The back cover of a prosthetic hand ends just over the knuckles. Its thin front edge needs a hard, good-looking rim that takes knocks from table edges and supports the cover from beneath.

Datum: wrist axis, which runs lengthwise through the hand; station runs from the hand's wrist end toward the fingertips, across from the axis toward the thumb, height from the axis out of the back.

- Cover: 1.6 mm thick. Its edge runs through (station, across) 85, −39; 88, −22; 91.5, −1; 92.5, 16; 91.5, 30; 90, 39, and ends on both flanks at height 2.8.
- The rim continues the cover's outside, about 82 mm wide, and rises to height 21.
- A metal plate lies below, top face at height −4.8. Tongues just over 5 mm wide reach forward between the fingers at across 20.2, −0.2 and −20.5; the middle one has holes for M2 screws from below at stations 81 and 88.5.
- Moving fingers leave just under 6 mm between them.
- 500 yearly.

The rim has to follow a doubly curved edge and still reach the plate 25 mm below. Milled from solid, nearly all of the block would become chips. I cast it in A356 by the investment process, feed it through the posts' feet, then polish and plate it.

Its section is an angle. The visible lip is 1.6 mm wide and 2.8 mm deep, so a knock meets metal and not the cover's edge. Behind it a flange 1.1 mm thick runs about 5 mm under the cover and carries it, with 0.1 mm of clearance.

Three posts, 5 by 4.6 mm, stand on the tongues; 4.6 mm leaves 0.6 to 0.9 mm to the fingers on each side. Only the middle post is screwed. Its foot stretches back to station 78.5 and is 8.3 mm high, which gives room for two M2 threads 5.2 mm deep. Two screws in line keep the rim from turning; the outer posts just prop it.

The part in CadQuery (millimetres):

```python
"""Knuckle trim. The metal rim along the cover's front edge: an angle section on three posts."""

import math
import cadquery as cq

COARSE = {1.6: 0.35, 2: 0.4, 2.5: 0.45, 3: 0.5}
POINT_ANGLE = 140
PALM_ROWS = [(0, -23.4, 23.4, -23.4, 23.4, 2, 2, 0, 0), (4, -24.5, 27, -22.8, 23.5, 2.05, 2.15, 1.5, 0), (8, -28, 31.5, -22, 23.6, 2.2, 2.5, 3.5, 0),
             (13, -32.5, 35.5, -21, 23.7, 2.35, 3, 5.5, 0), (20, -36.7, 38, -19.5, 23.8, 2.5, 3.8, 6.5, 0), (34, -39.7, 40, -17.2, 23.7, 2.7, 4.5, 6.5, 0),
             (50, -41, 40.7, -14.7, 23.3, 3, 5.3, 5, 0), (66, -41.5, 41, -12.7, 22.6, 3.5, 6, 2.5, 0.1), (80, -41.5, 41, -12.2, 21.8, 4.2, 6, 2.5, 0.6),
             (100, -40.6, 40.6, -12, 19.9, 4.7, 6, 2.5, 1.1)]
RIDGE_PITCH, RIDGE_AT, DRAFT = 20.5, 10, 1.5
COVER_WALL = 1.6
COVER_LINE = [(12, 30), (12.8, 22.5), (15.5, 17.8), (22, 15.6), (38, 15), (50, 12.6), (58, 8), (66, 4.3), (73, 3), (82, 2.8), (95, 2.8), (110, 2.8)]  # the cover's edge from the side
COVER_FRONT = [(83, -46), (85, -39), (87.5, -31), (88, -22), (91.3, -12), (91.5, -1), (94, 9), (92.5, 16), (90.5, 22), (91.5, 30), (90, 39), (88, 46)]
TRIM_WIDTH, TRIM_WALL, TRIM_FLANGE = 1.6, 2.8, 5  # the flange lies under the cover's edge
TRIM_POSTS, TRIM_POST, TRIM_SCREWS = [(88.5, 20.2), (89, -0.2), (86, -20.5)], (5, 4.6), (81, 88.5)  # one post on each tongue of the palm plate
PLATE_TOP = -4.8


def curved(plane, reach, points, *corners):
    """A prism to both sides of a plane, bounded by a spline through points and straight lines through corners."""
    return (
        cq.Workplane(plane)
        .workplane(offset=-reach)
        .spline(points)
        .polyline(list(corners), includeCurrent=True)
        .close()
        .extrude(2 * reach)
    )


def tapped(d, depth):
    """The space of a blind tapped hole, upwards from the origin. It ends in the drill's point."""
    pitch = COARSE[d]
    r, deep = (d - pitch) / 2, depth + 3 * pitch
    point = r / math.tan(math.radians(POINT_ANGLE / 2))
    return (
        cq.Workplane("XZ")
        .polyline([(0, 0), (d / 2, 0), (d / 2, depth), (r, depth), (r, deep), (0, deep + point)])
        .close()
        .revolve(360, (0, 0, 0), (0, 1, 0))
    )


def even(rows, count):
    """Rows at even steps, on curves that pass through the given ones and never overshoot them."""
    steps = [math.hypot(b[0] - a[0], max(abs(v - u) for u, v in zip(a[1:5], b[1:5]))) for a, b in zip(rows, rows[1:])]
    rates = [[(v - u) / h for u, v in zip(a, b)] for a, b, h in zip(rows, rows[1:], steps)]
    slopes = [rates[0], *([2 * p * q / (p + q) if p * q > 0 else 0 for p, q in zip(a, b)] for a, b in zip(rates, rates[1:])), rates[-1]]
    out = []
    for i in range(count):
        s, k = i * sum(steps) / (count - 1), 0
        while k < len(steps) - 1 and s > steps[k]:
            s, k = s - steps[k], k + 1
        t, h = s / steps[k], steps[k]
        out.append(tuple((1 + 2 * t) * (1 - t) ** 2 * a + t * (1 - t) ** 2 * h * p + t * t * (3 - 2 * t) * b + t * t * (t - 1) * h * q
                         for a, b, p, q in zip(rows[k], rows[k + 1], slopes[k], slopes[k + 1])))
    return out


def inset(rows, wall):
    """The rows of the surface that lies one wall further in."""
    near = [(rows[max(k - 1, 0)], rows[min(k + 1, len(rows) - 1)]) for k in range(len(rows))]
    return [(r[0], *(r[i] + wall * math.hypot(1, (b[i] - a[i]) / (b[0] - a[0])) * (1 if i % 2 else -1) for i in range(1, 5)), *r[5:]) for r, (a, b) in zip(rows, near)]


def palm_point(row, t, lean=0.0):
    """A point of the palm's section: t runs from 0 on the thumb's side over the back to 180, and on under the palm to 360."""
    x, y0, y1, z0, z1, back, palm, mid, ridges = row
    c, s = math.cos(math.radians(t)), round(math.sin(math.radians(t)), 9)
    power, high = (back, z1 - mid) if s >= 0 else (palm, z0 - mid)
    r = (abs(c) ** power + abs(s) ** power) ** (1 / power)
    rise = abs(s) / r
    y = (y0 + y1) / 2 + ((y1 - y0) / 2 - lean * abs(high) * rise) * c / r
    ridge = ridges * rise ** 4 * (math.cos(2 * math.pi * (y - RIDGE_AT) / RIDGE_PITCH) - 0.3) if s > 0 else 0
    return cq.Vector(x, y, mid + high * rise + ridge)


def palm_section(row, lean):
    edges = []
    for start, way in ((0, 1), (180, -1)):
        fine = [palm_point(row, start + k / 2, lean) for k in range(361)]
        run = [0.0]
        for a, b in zip(fine, fine[1:]):
            run.append(run[-1] + (b - a).Length)
        count = 24 if way > 0 else 18
        points = [fine[0]]
        for k in range(1, count):
            s = run[-1] * k / count
            i = sum(length <= s for length in run) - 1
            points.append(fine[i] + (fine[i + 1] - fine[i]) * ((s - run[i]) / (run[i + 1] - run[i])))
        points.append(fine[-1])
        ways = [cq.Vector(0, -way * lean, way * up).normalized() * (run[-1] / count) for up in (1, -1)]
        edges.append(cq.Edge.makeSpline(points, tangents=ways, parameters=list(range(count + 1)), scale=False))
    return cq.Wire.assembleEdges(edges)


PALM_LEAN = math.tan(math.radians(DRAFT + 1))


def palm_skin(wall=0.0):
    """The hand's outer surface, or the one that lies so far inside it; inner ones run past both ends."""
    rows, beyond = inset(even(PALM_ROWS, 40), wall), 0.2 * wall
    rows = [(rows[0][0] - beyond, *rows[0][1:]), *rows[2:-2:2], (rows[-1][0] + beyond, *rows[-1][1:])]
    return cq.Workplane(obj=cq.Solid.makeLoft([palm_section(row, PALM_LEAN) for row in rows]))


def shifted(line, by):
    return [(x + by, y) for x, y in line]


def behind(line):
    """All that lies on the wrist's side of a line across the hand."""
    return curved("XY", 60, line, (line[-1][0], 70), (-20, 70), (-20, -70), (line[0][0], -70))


def over_cover_line():
    return curved("XZ", 80, COVER_LINE, (COVER_LINE[-1][0], 70), (COVER_LINE[0][0], 70))


TRIM_FOOT = (TRIM_SCREWS[0] - TRIM_POST[0] / 2, 3.5)  # the middle post's foot: its rear face and its top


def trim_posts():
    """They stand on the palm plate between the fingers."""
    return (
        cq.Workplane("XY")
        .workplane(offset=PLATE_TOP)
        .pushPoints(TRIM_POSTS)
        .rect(*TRIM_POST)
        .extrude(30)
        .intersect(palm_skin(TRIM_WALL - 0.8))
        .union(trim_foot(PLATE_TOP, TRIM_FOOT[1]))
    )


def trim_foot(z0, z1):
    x, y = TRIM_POSTS[1]
    return (
        cq.Workplane("XY")
        .box(x - TRIM_FOOT[0], TRIM_POST[1], z1 - z0, centered=(False, True, False))
        .translate((TRIM_FOOT[0], y, z0))
    )


def trim_casting():
    rebate = behind(shifted(COVER_FRONT, 0.1)).cut(palm_skin(COVER_WALL + 0.1))  # the rebate for the cover
    return (
        palm_skin()
        .intersect(over_cover_line())
        .intersect(behind(shifted(COVER_FRONT, TRIM_WIDTH + 0.1)))
        .cut(behind(shifted(COVER_FRONT, -TRIM_FLANGE)))
        .cut(palm_skin(TRIM_WALL))
        .cut(rebate)
        .union(trim_posts())
    )


trim = trim_casting()
for x in TRIM_SCREWS:
    trim = trim.cut(tapped(2, 5.2).translate((x, TRIM_POSTS[1][1], PLATE_TOP)))

result = trim
```
